We need the piece that joins a track sprocket to its drive shaft. It carries 300 N m at peak, in both directions, in mud and water.

Measure outward along the shaft from the outer bearing's inner ring, which your part bears against. The shaft is 35 mm, ends at 51 mm, has an M10 thread in its end and a 10 × 8 × 45 key from 4 to 49 mm. A seal sleeve of 50 mm bore is pressed on from 1 to 13.5 mm. The bearing housing's mouth, 88 mm across outside, ends at 12 mm; keep dirt out of it. The sprocket is 12 mm thick with its inner face at 34 mm, a 56 mm bore and six 9 mm holes on a 76 mm circle. An end plate with a 44 mm spigot and a 2 mm O-ring closes the outer end.

Quantity: 120 a year.

Torque comes in by the key and leaves by the sprocket's face. The key carries 2 × 300 / 0.035 = 17 kN on about 35 × 3 mm, or 163 MPa, which C45 takes without hardening. The hub is turned, then broached right through for the key.

A 50 mm nose takes the seal sleeve. Behind it a flange of 96 mm covers the housing's mouth with a gap of 1.5 mm. The flange is 20.5 mm thick and has six M8 threads right through. At 20 kN a screw, friction holds 6 × 20 × 0.15 × 38 = 684 N m, so the screws aren't sheared. A 56 mm pilot centres the sprocket.

The first 1 mm of the nose, which the sleeve leaves free, is turned down to 44 mm. The bearing's inner ring is only about 47 mm across there, so a nose of full width, 49 mm inside its chamfer, could rub on the bearing's standing seal.

The hub ends at 53 mm, 2 mm past the shaft, so the end plate clamps the hub and not the shaft. A recess 1.6 mm deep squeezes the O-ring by a fifth and shuts the keyway against water.

The part in FreeCAD (millimetres):

```python
"""Sprocket hub. Z runs outward along the shaft from the robot's middle; the bearing's inner ring, from which the brief measures, ends at Z = 285."""

import math
import FreeCAD as App
import Part
from FreeCAD import Vector

TRACK_X = 325
SPROCKET_T = 12
PLAY = 0.05
KEY_W = 10
KEY_PROUD = 3.3
SHAFT_D = 35
DRIVE_BEARINGS = (226, 268)  # inner faces of the two 6207
CARTRIDGE_END = 297
HUB_PILOT, HUB_PCD, HUB_END = 56, 76, 338
HUB_NOSE = 50
HUB_TOE = (44, 1)  # diameter and length; it bears on the inner ring alone, clear of the bearing's seal
HUB_RING_SEAT = (49.2, 1.6)
BEARINGS = {"708": (8, 22, 7), "6201": (12, 32, 10), "6204": (20, 47, 14), "6205": (25, 52, 15), "6805": (25, 37, 7), "6207": (35, 72, 17), "6010": (50, 80, 16)}


def polar(radius, angle, z=0):
    return Vector(radius * math.cos(math.radians(angle)), radius * math.sin(math.radians(angle)), z)


def ring_of(pcd, count, start=0, z=0):
    return [polar(pcd / 2, start + 360 * k / count, z) for k in range(count)]


def steps(start, outside, inside, edge=0.5):
    """Half section of a turned piece. outside and inside: (diameter, up to z) from start on. Its corners are chamfered by edge."""
    def side(run):
        levels = [start] + [z for _, z in run]
        return [Vector(d / 2, 0, z) for (d, _), low, high in zip(run, levels, levels[1:]) for z in (low, high)]

    corners, points = side(outside) + side(inside)[::-1], []
    for k, here in enumerate(corners):
        back, on = corners[k - 1] - here, corners[(k + 1) % len(corners)] - here
        if edge and here.x > 0 and back.cross(on).y > 0 and min(back.Length, on.Length) > 2.1 * edge:
            back.normalize()
            on.normalize()
            points += [here + back * edge, here + on * edge]
        else:
            points.append(here)
    return Part.Face(Part.makePolygon(points + points[:1]))


def drilled(d, depth, place):
    """A plain hole down from place."""
    return Part.makeCylinder(d / 2, depth + 0.6, place - Vector(0, 0, depth))


def keyway(width, reach, low, high):
    return Part.makeBox(reach, width, high - low, Vector(0, -width / 2, low))


start, seat = DRIVE_BEARINGS[1] + BEARINGS["6207"][2], TRACK_X - SPROCKET_T / 2
half = steps(start, [(HUB_TOE[0], start + HUB_TOE[1]), (HUB_NOSE, CARTRIDGE_END + 1.5), (96, seat), (HUB_PILOT - PLAY, HUB_END)],
             [(SHAFT_D, HUB_END - HUB_RING_SEAT[1]), (HUB_RING_SEAT[0], HUB_END)])
hub = half.revolve(Vector(0, 0, 0), Vector(0, 0, 1), 360)
hub = hub.cut(keyway(KEY_W, SHAFT_D / 2 + KEY_PROUD, start, HUB_END))
for place in ring_of(HUB_PCD, 6, 0, seat):
    hub = hub.cut(drilled(8, seat - CARTRIDGE_END - 1.5, place))

result = hub
Part.show(result)
```
